Turned by a thumbwheel, this screw moves a 550 g binocular 27 mm along the line of sight under its helmet plug. Measured forward from the rear stop face, which the part must provide, a 6 mm long lug travels between 0 and 33 mm. The lug has a 4.2 mm hole and holds a brass nut with a two-start square thread: lead 2.4 mm, 3.35 mm bore, 4.15 mm root, grooves 0.7 mm wide. A plastic bearing with a 3.1 mm bore lies from 33 to 36.5 mm. The thumbwheel's 3 mm bore follows, ending at 41.1 mm, with a 1 mm cross hole at 38.9 mm. The screw goes in from the rear, through the nut. A crash puts 80 N along it; sweat and rain reach it. Yearly need: 2,000.

I turn it from hardened 420 stainless bar and passivate it against sweat. The thread is 3.96 mm over its crests with a 3.15 mm core, so it clears the nut by about 0.1 mm all round. Its 0.6 mm grooves leave 0.1 mm of play along the thread.

The thread ends at 32.7 mm, 0.3 short of the bearing, so that the screw's shoulder doesn't rub on it and the lug can reach it as the front stop. From there a 2.95 mm stem runs through bearing and wheel. A 1 mm hole takes a spring pin. The weakest section, at that hole, carries 80/(6.8 − 2.95) = 21 MPa in a crash.

The rear stop must be wider than the lug's 4.2 mm hole. A solid collar would mean turning the whole screw from thicker bar, so I cut a 2.3 mm groove for a standard E-clip, whose front face is the stop.

The part in build123d (millimetres):

```python
"""Fore-aft screw."""

import math
from build123d import *

PLAY = 0.05
MIN = Align.MIN
MAX = Align.MAX
FORE, AFT = 9, 18  # travel of the lug from where it is set
SCREW_D, SCREW_CORE, SCREW_LEAD, SCREW_STARTS, SCREW_GROOVE = 3.96, 3.15, 2.4, 2, 0.6
SHELF_Z = 65
LUG_L = 6
LUG_Z = -16.5
CLIP_D = 2.3
CLIP_W = 0.65
SLIDE_Z = 28
FEED_BORE = 3
BEARING_Z = SHELF_Z + LUG_Z + LUG_L / 2 + FORE - SLIDE_Z
BEARING_L = 3.5
WHEEL_KNURL = 4.4
WHEEL_PLAY = 0.2
WHEEL_Z = SLIDE_Z + BEARING_Z + BEARING_L + WHEEL_PLAY
FEED_Z = SHELF_Z + LUG_Z - LUG_L / 2 - AFT  # the screw's origin: its clip's front face, which is the rear stop
FEED_THREAD, FEED_END = FORE + AFT + LUG_L - 0.3, WHEEL_Z + WHEEL_KNURL - FEED_Z
FEED_SCREW = [(FEED_BORE - 0.45, -1.8), (FEED_BORE - PLAY, -1.6), (FEED_BORE - PLAY, 0), (SCREW_D, 0), (SCREW_D, FEED_THREAD), (FEED_BORE - PLAY, FEED_THREAD),
              (FEED_BORE - PLAY, FEED_END - 0.2), (FEED_BORE - 0.45, FEED_END)]
FEED_GROOVES = [(CLIP_D, -CLIP_W, 0)]
CROSS_PIN = 1


def straight(d, start, end):
    return [(d, start), (d, end)]


def turned(outside, inside=None, grooves=(), reliefs=()):
    """A round body from its outside and inside corners, with grooves outside and reliefs inside."""
    inside = inside or straight(0, outside[0][1], outside[-1][1])
    with BuildPart() as body:
        with BuildSketch(Plane.XZ):
            Polygon(*[(d / 2, z) for d, z in outside + inside[::-1]], align=None)
            for side, cuts in ((MIN, grooves), (MAX, reliefs)):
                for d, start, end in cuts:
                    with Locations((d / 2, start)):
                        Rectangle(10, end - start, align=(side, MIN), mode=Mode.SUBTRACT)
        revolve(axis=Axis.Z)
    return body.part


def radial(turn, radius, z):
    """A place on a round piece whose z points outward."""
    return Rot(0, 0, turn) * Pos(radius, 0, z) * Rot(0, 90, 0)


def threaded(body, floor, mouth, width, lead, starts, start, end):
    """Square right-hand grooves between two diameters, from z = start to end; one would cross the x axis at z = 0."""
    pitch = lead / starts
    with BuildPart() as turn:
        with BuildLine():
            Helix(lead, lead, floor / 2)
        with BuildSketch(Plane.XZ):
            with Locations(((floor + mouth) / 4, 0)):
                Rectangle(abs(mouth - floor) / 2, width)
        sweep(is_frenet=True)
    zone = turned(straight(60, start, end))
    with BuildPart() as piece:
        add(body)
        for k in range(math.floor(start / pitch) - starts, math.ceil(end / pitch) + 1):
            groove = Pos(0, 0, k * pitch) * turn.part & zone
            if groove:
                add(groove, mode=Mode.SUBTRACT)
    return piece.part


def lead_screw(blank, start, end):
    return threaded(blank, SCREW_CORE, SCREW_D + 0.4, SCREW_GROOVE, SCREW_LEAD, SCREW_STARTS, start - 0.2, end + 0.2)


with BuildPart() as screw:
    add(lead_screw(turned(FEED_SCREW, grooves=FEED_GROOVES), 0, FEED_THREAD))
    with Locations(radial(-90, 0, FEED_END - WHEEL_KNURL / 2)):
        Hole(CROSS_PIN / 2)

result = screw.part
```
